Customers bolt their grippers to this piece, the rotating end of a robot arm. The tool face is the datum; distances run back into the arm.

Tool side, to ISO 9409-1-40-4-M6: spigot 50 mm, recess 25 mm, four M6 on 40 mm at 45°, and a 6 mm dowel hole 20 mm out at 0°.

Arm side: a lip seal 55 × 63 × 5 at 4–9 mm. A crossed roller bearing 50 × 66 × 8 at 10–18, with a 0.5 mm shim, 54 mm outside, in front. A retaining ring, bore 32.1 mm and 3.3 thick, closes on your part at 18 with twelve M3×8 on 42 mm. The reducer's cup seats at 22: boss 32 mm, bore 16, eight M5×16 on 24 mm from 22.5°, clamping 6.3 mm.

Torque 56 N m at peak, bending 137 N m. Coolant reaches the front, and tools are changed often. 300 a year.

Three sets of threads meet in 22 mm of length, and hirers will overtighten the M6. That calls for a strong steel. I turn the flange from quenched and tempered 42CrMo4 bar, so nothing warps in a furnace afterwards.

The diameters step down from the seal's 55 mm land to 50 for the bearing, 32 for the cup's seat, and a 15.96 mm spigot, 4 mm long, that centres the cup. The bearing's ring is gripped between the 55 mm shoulder, with its shim, and the retaining ring.

Eight M5 carry the torque by friction: 8 × 9 kN × 0.12 × 12 mm = 104 N m, against 56. Their holes are 13 mm deep and end 3 mm short of the tool recess, which is 6 mm deep. So coolant can't get in and grease can't get out. The M6 threads are blind too, 10 mm deep.

Zinc plating guards the front, with the fits masked so that they keep their size.

The part in build123d (millimetres):

```python
"""Tool flange. The tool face is z = 105 and looks along +z; the brief's distances run down from it."""

import math
from typing import NamedTuple
from build123d import *

FLANGE_X = 105
PLAY = 0.04
LEAD = 0.5
PITCH = {3: 0.5, 4: 0.7, 5: 0.8, 6: 1, 8: 1.25, 10: 1.5, 12: 1.75, 16: 2}
TAP_DRILL = {3: 2.5, 4: 3.3, 5: 4.2, 6: 5, 8: 6.8, 10: 8.5, 12: 10.2, 16: 14}


class Bolts(NamedTuple):
    """A set of screws: thread, length, the thickness that they clamp, and their places on the face."""

    m: int
    length: int
    grip: float
    places: tuple

    @property
    def thread(self):
        return math.ceil(self.length - self.grip + 1.5 * PITCH[self.m])

    @property
    def drilled(self):
        return self.thread + math.ceil(2 * PITCH[self.m])

    @property
    def dowel(self):
        """The place of a dowel on the screws' circle, midway between the first two."""
        (x, y), (u, v) = self.places[:2]
        return polar(math.hypot(x, y), math.degrees(math.atan2(y + v, x + u)))


def polar(r, angle):
    return r * math.cos(math.radians(angle)), r * math.sin(math.radians(angle))


def ring(pcd, count, start=0):
    return tuple(polar(pcd / 2, start + 360 * k / count) for k in range(count))


def facing(way, at, x=0, y=0):
    """The plane square to an axis at that coordinate, looking along `way`, with its origin at x, y of the other two axes."""
    sign = 1 if way[0] == "+" else -1
    if way[1] == "X":
        return Plane((at, x, y), (0, 0, 1), (sign, 0, 0))
    if way[1] == "Y":
        return Plane((x, at, y), (1, 0, 0), (0, sign, 0))
    return Plane((x, y, at), (1, 0, 0), (0, 0, sign))


class Cup(NamedTuple):
    """Strain wave cup set. In its own frame the circular spline's seat is z = 0 and the cup hangs below it; here it is turned over, with that seat at TWIST_SEAT."""

    name: str
    od: float
    width: float
    pitch_d: float
    depth: float
    boss: float
    boss_t: float
    bore: float
    hub: float
    hub_top: float
    shaft: float
    key: int
    spline_bolts: Bolts
    boss_bolts: Bolts
    ratio: int
    grams: tuple

    @property
    def room(self):
        """The bore that the flexspline and its open rim run clear in."""
        return self.pitch_d + 2.5


TWIST_CUP = Cup("strain wave reducer, cup set 20, 50 to 1, 25 N m, output 8 x M5", 70, 7.5, 50.8, 21.3, 32, 4.3, 16, 21, 12.2, 9, 3,
                Bolts(3, 20, 11.7, ring(62, 12, 15)), Bolts(5, 16, 6.3, ring(24, 8, 22.5)), 50, (130, 56, 84))  # at 9 kN each, its output screws hold 104 N m on greasy faces
FLANGE_BEARING = (50, 66, 8)
FLANGE_SEAL = (55, 63, 5)
TWIST_SEAT = 61.7
FLANGE_BEARING_X = 87
INNER_SHIM = (50.1, 54, 0.5)
RING_BOLTS = Bolts(3, 8, 3.3, ring(42, 12))
TOOL_SPIGOT, TOOL_SPIGOT_H, TOOL_RECESS, TOOL_RECESS_H = 50, 5, 25, 6  # ISO 9409-1-40-4-M6
TOOL_BOLTS, TOOL_DOWEL, TOOL_DOWEL_AT = Bolts(6, 8, 0, ring(40, 4, 45)), (6, 7), (20, 0)
CENTRE = ((0, 0),)


def holes(plane, section, places):
    """Cuts holes of that half section, (radius, height) from the mouth down, into the face `plane` of the piece being built."""
    tool = Solid.revolve(Face(Wire.make_polygon([(r, 0, z) for r, z in [(0, section[0][1]), *section, (0, section[-1][1])]])), 360, Axis.Z)
    with Locations(plane), Locations(*places):
        add(tool, mode=Mode.SUBTRACT)


def bored(plane, d, depth, places=CENTRE, above=0, lead=0):
    """Flat-bottomed holes; `above` clears what stands over the face, `lead` chamfers the mouth."""
    holes(plane, [(d / 2 + lead, 0), (d / 2, -lead), (d / 2, -depth)] if lead else [(d / 2, above), (d / 2, -depth)], places)


def tapped(plane, bolts):
    """Blind tapped holes for a set of screws."""
    r, core = bolts.m / 2, TAP_DRILL[bolts.m] / 2
    holes(plane, [(r, 0), (r, -bolts.thread), (core, -bolts.thread), (core, -bolts.drilled)], bolts.places)


def outline(points, radius=0):
    """A polygon with rounded corners: one radius, or one for each corner."""
    radii = radius if isinstance(radius, (list, tuple)) else [radius] * len(points)
    face = Face(Wire.make_polygon(points))
    for point, r in zip(points, radii):
        if r:
            face = face.fillet_2d(r, [face.vertices().sort_by_distance(Vector(*point))[0]])
    return face if face.normal_at().Z > 0 else -face


def turned(points, radius=0, plane=Plane.XY, mode=Mode.ADD):
    """Revolves a half section of (radius, height) about the normal of `plane`."""
    revolve(plane.location * (Plane.XZ * outline(points, radius)), Axis(plane.origin, plane.z_dir), mode=mode)


def steps(*lands, inside=False):
    """A run of (diameter, from, to) as a half section; a fourth and fifth number chamfer that land's two ends."""
    points = []
    for d, low, high, *ends in lands:
        r, way = d / 2, 1 if inside else -1
        first, last = (*ends, 0, 0)[:2]
        points += [(r + way * first, low), (r, low + first)] if first else [(r, low)]
        points += [(r, high - last), (r + way * last, high)] if last else [(r, high)]
    return points


def half_section(outside, inside=None):
    """Closes an outer and an inner run, both rising, into one outline."""
    return outside + (inside[::-1] if inside else [(0, outside[-1][1]), (0, outside[0][1])])


def round_body(outside, inside=None):
    turned(half_section(steps(*outside), steps(*inside, inside=True) if inside else None))


FLANGE_BEARING_END = FLANGE_BEARING_X + FLANGE_BEARING[2]
INNER_SHOULDER = FLANGE_BEARING_END + INNER_SHIM[2]
CUP_END = TWIST_SEAT + TWIST_CUP.depth
TOOL_FLANGE = ([(TWIST_CUP.bore - PLAY, CUP_END - 4, CUP_END, LEAD), (TWIST_CUP.boss, CUP_END, FLANGE_BEARING_X), (FLANGE_BEARING[0], FLANGE_BEARING_X, INNER_SHOULDER, 0.3),
                (FLANGE_SEAL[0], INNER_SHOULDER, FLANGE_X - TOOL_SPIGOT_H, 0, LEAD), (TOOL_SPIGOT, FLANGE_X - TOOL_SPIGOT_H, FLANGE_X, 0, LEAD)], None)

face = facing("+Z", FLANGE_X)
with BuildPart() as flange:
    round_body(*TOOL_FLANGE)
    bored(face, TOOL_RECESS, TOOL_RECESS_H, lead=LEAD)
    tapped(face, TOOL_BOLTS)
    bored(face, *TOOL_DOWEL, [TOOL_DOWEL_AT])
    tapped(facing("-Z", CUP_END), TWIST_CUP.boss_bolts)
    tapped(facing("-Z", FLANGE_BEARING_X), RING_BOLTS)

result = flange.part
```
